Six pillars carry the equipment deck of a mobile robot above its floor plate. The robot's torso and head stand on this deck.

- Faces to join: the top of a 5 mm steel floor plate and, 194 mm above it, the underside of a 4 mm aluminium deck. Both have 6.6 mm holes on the pillar's axis.
- The plates must end up parallel, since sensors that watch the floor are aimed from the deck.
- Load on one pillar when a visitor pushes the head with 200 N: up to 300 N of pull or pressure, and 30 N sideways at the deck.
- Fixings are put in from below the floor plate and from above the deck, at different times, so a pillar must not spin while the second one is tightened.
- Low mass is welcome.
- Indoor use; 60 pieces a year.

Length matters most here, because six equal pillars make the deck parallel. Hexagon bar of 16 mm across flats is faced at both ends to 194 mm and tapped. The hexagon gives a spanner its grip when the upper screw is tightened, with no extra machining.

Strength leaves room for aluminium. The sideways 30 N bends a pillar held at both ends with 30 × 97 = 2.9 N m, and 2,900/426 mm³ is 7 MPa. The 300 N adds under 2 MPa.

Each end has an M6 thread 16 mm deep. An M6 × 16 screw reaches 11 mm into it through the floor plate and 12 mm through the deck, so one screw length serves both ends and never bottoms.

The part in FreeCAD (millimetres):

```python
"""Deck pillar."""

import math

import FreeCAD as App
import Part
from FreeCAD import Vector

FLOOR_Z = 31
FLOOR_T = 5
DECK_Z = 230
FLOOR_TOP = FLOOR_Z + FLOOR_T
STANDOFF_AF, PILLAR_LENGTH, PILLAR_THREAD = 16, DECK_Z - FLOOR_TOP, 16


def make_deck_pillar():
    radius = STANDOFF_AF / 2 / math.cos(math.radians(30))
    points = [
        Vector(radius * math.cos(math.radians(a)), radius * math.sin(math.radians(a)), 0)
        for a in range(0, 360, 60)
    ]
    hexagon = Part.Face(Part.makePolygon(points + [points[0]]))
    pillar = hexagon.extrude(Vector(0, 0, PILLAR_LENGTH))
    for z in (0, PILLAR_LENGTH - PILLAR_THREAD):
        pillar = pillar.cut(Part.makeCylinder(3, PILLAR_THREAD, Vector(0, 0, z)))  # M6
    return pillar


result = make_deck_pillar()
Part.show(result)
```
